Inside a closed spring can, a compression spring of 10.5 mm wire and 39 mm inside diameter must be kept straight round a steel rod of 32 mm. Heights count from the can's floor: the spring works between 537 and 438 mm long, and a 37 mm steel nose inside its far end comes down to 418 mm. The floor has a round recess of 37.1 mm, 8 mm deep, round the rod. The rod slides by about 100 mm with each swing of a robot arm, and grease is put in only at long intervals. If the arm runs into its end stop at full speed, the nose comes down further, to about 400 mm. Yearly need: 300 pieces.

At 537 mm the spring is 11 times as long as its mean coil diameter of 49.5 mm, so it would buckle without support. Steel coils rubbing on a steel rod would wear both, so a tube of phenolic laminate goes between them. It slides well with little grease.

The outside is 37 mm, which gives the coils 1 mm of play all round. A 2 mm wall leaves a 33 mm bore, 0.5 mm clear of the rod on each side. The tube is 403 mm long: 8 mm are glued into the recess and 395 mm stand above the floor, 23 mm short of the nose at its lowest in normal work, and still about 5 mm short of it when the arm runs into its stop.

A plain tube needs no more than sawing from rolled and ground stock.

The part in OpenSCAD (millimetres):

```openscad
// Spring guide. The can's floor lies at z = -647, and the tube stands upright from -655 to -252.

$fn = 96;

eps = 0.01;

can_top = -60;
can_length = 587;
can_bottom = can_top - can_length;
guide_r = 18.5;
guide_wall = 2;
guide_from = can_bottom - 8;
guide_to = can_bottom + 395;
thickness = guide_to - guide_from;

translate([0, 0, guide_from])
    difference() {
        cylinder(r = guide_r, h = thickness);
        translate([0, 0, -eps])
            cylinder(r = guide_r - guide_wall, h = thickness + 2 * eps);
    }
```
